The rear cover of a fire robot needs its left flank, 60 a year. Datum: x rearward from the cover's front foot, y outward from the centreline, z up from the ledge it stands on. All points are on the inside.

- Front panel's edge: (0, 296, 0) to (56, 249, 150).
- Roof's edge: (56, 249, 150), (177, 296, 150), (586, 296, 150), (745, 318, 79).
- Rear panel's edge: from there down to (745, 343, 0).
- Foot: (0, 296, 0), (121, 343, 0), (745, 343, 0), with a screw rail inside it from x 165 to 725.

Two roof ribs, 40 mm deep, end on it at x 245 and 375. They bring 370 N from a camera mast when the robot bumps. It stands near fire and gets sprayed, and the outside corners should look seamless.

The edges describe two flat faces, a long flank and a slanting corner, that meet along a line from (121, 343, 0) to (177, 296, 150). I make them from one sheet with one bend of about 21°, inside radius 2 mm. Two plates would add a seam to weld and grind in the most visible place.

Heat rules out plastic, and the other edges are to be welded and ground round, so it is DC01 steel, 2 mm thick. That leaves metal to grind. The ribs' 370 N is spread over two 40 mm welds and hardly loads it.

Laser cutting and one stroke of the brake suit 60 a year, with no tool to buy. It has no holes, since the rail takes the screws. The foot's edge is dressed where hands lift the cover. It is powder coated after welding.

The model, in CadQuery:

```python
"""Cover side left, drawn where it stands on the robot: the brief's datum is at (-125, 0, 615) here, and outward is -y."""

import math
import cadquery as cq

SKIN = 2
SKIN_R = 2
LEDGE_Z = 613
TAIL_TOP = 620
WELL_END = -125
COVER_Y, COVER_TOP_Y, COVER_Z, COVER_LEAN, COVER_CORNER = 343, 296, 765, 56, (121, 47)
COVER_KNEE = 461
COVER_REAR_Z = 694

COVER_BASE = LEDGE_Z + SKIN


def cover_corner(z):
    """The rear cover's front face, side face and the facet between them at a height: x, y and z of the facet's two edges."""
    f = (z - COVER_BASE) / (COVER_Z - COVER_BASE)
    x, y = WELL_END + f * COVER_LEAN, COVER_Y + f * (COVER_TOP_Y - COVER_Y)
    return cq.Vector(x, COVER_CORNER[1] - y, z), cq.Vector(x + COVER_CORNER[0], -y, z)


def cover_at(x, z):
    return cq.Vector(x, cover_corner(z)[1].y, z)


def trimmed(plane, setback, corners):
    """A facet's outline in its plane, cut back from the fold that joins its first and last corners."""
    points = [plane.toLocalCoords(p) for p in corners]
    first = points[0] + (points[1] - points[0]) * (setback / abs(points[1].y))
    last = points[-1] + (points[-2] - points[-1]) * (setback / abs(points[-2].y))
    return [(p.x, p.y) for p in [first, *points[1:-1], last]]


def make_cover_side():
    (low_front, low), (top_front, top) = cover_corner(COVER_BASE), cover_corner(COVER_Z)

    # both facets' planes have x along the fold and face outward
    along = (top - low).normalized()
    side_normal = cq.Vector(1, 0, 0).cross(along).normalized()
    front_normal = along.cross(low_front - low).normalized()
    side_plane = cq.Plane(origin=low, xDir=along, normal=side_normal)
    front_plane = cq.Plane(origin=low, xDir=along, normal=front_normal)
    angle = side_normal.getAngle(front_normal)
    setback = SKIN_R * math.tan(angle / 2)

    side_outline = trimmed(side_plane, setback, [
        low,
        cover_at(TAIL_TOP, COVER_BASE),
        cover_at(TAIL_TOP, COVER_REAR_Z),
        cover_at(COVER_KNEE, COVER_Z),
        top,
    ])
    front_outline = trimmed(front_plane, setback, [low, low_front, top_front, top])
    side = cq.Workplane(side_plane).polyline(side_outline).close().extrude(SKIN)
    front = cq.Workplane(front_plane).polyline(front_outline).close().extrude(SKIN)

    # the bend spans the length that both facets share
    start, end = side_outline[0][0], front_outline[-1][0]
    hinge = side_plane.toWorldCoords((0, -setback, -SKIN_R))
    bend = (
        cq.Workplane(cq.Plane(origin=hinge, xDir=along, normal=along.cross(side_normal)))
        .moveTo(start, SKIN_R)
        .rect(end - start, SKIN, centered=False)
        .revolve(math.degrees(angle), (0, 0), (-1, 0))
    )
    return side.union(bend, tol=1e-4).union(front, tol=1e-4)


result = make_cover_side()
```
